- Fixed hollow axle on which a crawler's camera head rolls endlessly; wires pass through it.
- Datum: the carrier's front face, positive forward.
- Carrier socket: bore 20 mm to −10.3, then 18 mm to −16.3, sealed by a 15.5 × 1.5 O-ring. Key 3 × 8 mm below, at −5; M5 set screws left, right and on top, at −6.
- Contact insert: 12.5 mm, from −16.2 to −8.2, with a 2 mm lug on top.
- Lip seal for 24 mm, from 2.3 to 6.3; O-ring 24 × 1.5 at 8.2. Both slide on from the front.
- Bearings 20 × 32 × 7, starting at 11.5 and 30. Between them a clutch gear and spring, held by a 20 mm circlip at 28.7.
- Slip ring: 12.5 mm, from 18.5 to 37.5.
- Fixed cover: bore 28.1 mm, from 0 to 1.5.
- Load: 200 N across, at 114.5.
- Gritty water, 1 bar. 200 a year.

Sewage reaches the seal track, so the shaft is turned from 316 and the track plunge-ground, with a relief beside it for the wheel.

A flange 28 mm across and 1.5 mm thick seats on the carrier, centres the cover and sets every length ahead of it. Behind it, three flats about 1 mm deep take the set screws, so their burrs can't jam the spigot in its bore.

The diameters fall towards the front: 24 mm for the seals, a 22 mm shoulder for the bearing, then 20 mm. A cone at 24 degrees to the axis joins track and shoulder and opens both seals as the head slides on.

The bore is 12.5 mm at both ends and 11 mm between, which gives insert and slip ring their own rooms. At the carrier's face the load makes 200 × 114.5 = 22.9 N m. On 20 mm with an 11 mm bore that is 32 MPa.

The part in CadQuery (millimetres):

```python
"""Roll shaft. Keyed and locked in the carrier; the head turns on it, and the slip ring lies inside it.

Z points forward from the carrier's front face and Y down.
"""

import cadquery as cq

RUN_OUT = 1  # width of the relief beside a ground seat
ROLL_SHOULDER_D, ROLL_LEAD_IN = 22, 2.2  # a cone at 24 degrees to the axis, which starts 1 inside the free lip, leads both seals onto their track
ROLL_SHAFT_D, ROLL_SPIGOT, ROLL_NOSE_D, ROLL_NOSE_AT, ROLL_SHAFT_END, LOCK_SCREW_AT, SLIP_RING_AT = 20, 16, 18, -10, 37.5, -6, 18
ROLL_KEY_W, ROLL_KEY_L, ROLL_KEY_SEAT, ROLL_KEY_AT = 3, 8, 1.8, -5  # DIN 6885; it clocks the head before the contacts meet
INSERT_D, INSERT_L, INSERT_BACK_D, LUG_D, LUG_L, HEAD_MATES_AT = 12.5, 8, 11, 2, 1.5, -16.2  # each contact insert seats on a shoulder, with its lug in a notch
ROLL_TRACK_D = 24
ROLL_TRACK_AT = 1.5
ROLL_BEARINGS = (11.5, 30)
ROLL_CLIP_AT = 28.7


def half_section(*corners):
    """Half the section of a round piece, as (diameter, z); a third number chamfers that corner."""
    points = [cq.Vector(c[0] / 2, c[1]) for c in corners]
    profile = []
    for i, (corner, point) in enumerate(zip(corners, points)):
        if len(corner) == 3:
            for neighbour in (points[i - 1], points[(i + 1) % len(points)]):
                profile.append(point + (neighbour - point).normalized() * corner[2])
        else:
            profile.append(point)
    return cq.Workplane("XZ").polyline(profile).close()


def run_out(d, shoulder, way):
    """The corners, in rising order of z, of the relief between a shoulder and the ground seat that runs from it along way."""
    return [(d - 0.4, shoulder), (d - 0.4, shoulder + way * RUN_OUT), (d, shoulder + way * RUN_OUT)][::way]


d, spigot, nose, groove = ROLL_SHAFT_D, ROLL_SHAFT_D - 0.04, ROLL_NOSE_D - 0.06, ROLL_CLIP_AT - 0.1
insert_seat = HEAD_MATES_AT + INSERT_L

shaft = half_section(
    (INSERT_D, -ROLL_SPIGOT, 0.3), (nose, -ROLL_SPIGOT, 0.5), (nose, -14), (15.6, -14), (15.6, -12), (nose, -12), (nose, ROLL_NOSE_AT), (spigot, ROLL_NOSE_AT, 0.4),
    (spigot, 0), (28, 0), (28, ROLL_TRACK_AT, 0.5), *run_out(ROLL_TRACK_D, ROLL_TRACK_AT, 1), (ROLL_TRACK_D, ROLL_BEARINGS[0] - ROLL_LEAD_IN),
    (ROLL_SHOULDER_D, ROLL_BEARINGS[0]), (d, ROLL_BEARINGS[0]), (d, groove), (19, groove), (19, groove + 1.3), (d, groove + 1.3),  # DIN 471
    (d, ROLL_SHAFT_END, 0.5), (INSERT_D, ROLL_SHAFT_END, 0.3), (INSERT_D, SLIP_RING_AT), (INSERT_BACK_D, SLIP_RING_AT), (INSERT_BACK_D, insert_seat), (INSERT_D, insert_seat),
).revolve(360, (0, 0, 0), (0, 1, 0))

# flats for the locking screws
flats = cq.Workplane("XY", origin=(0, 0, LOCK_SCREW_AT)).polarArray(d / 2, 180, 180, 3).box(2, d, 5.4)

keyway = (
    cq.Workplane("XZ", origin=(0, d / 2 - ROLL_KEY_SEAT, ROLL_KEY_AT))
    .slot2D(ROLL_KEY_L, ROLL_KEY_W, 90)
    .extrude(-ROLL_KEY_W)
)

notch = cq.Workplane("XY", origin=(0, -INSERT_D / 2, HEAD_MATES_AT)).circle(LUG_D / 2).extrude(LUG_L)

result = shaft.cut(flats).cut(keyway).cut(notch)
```
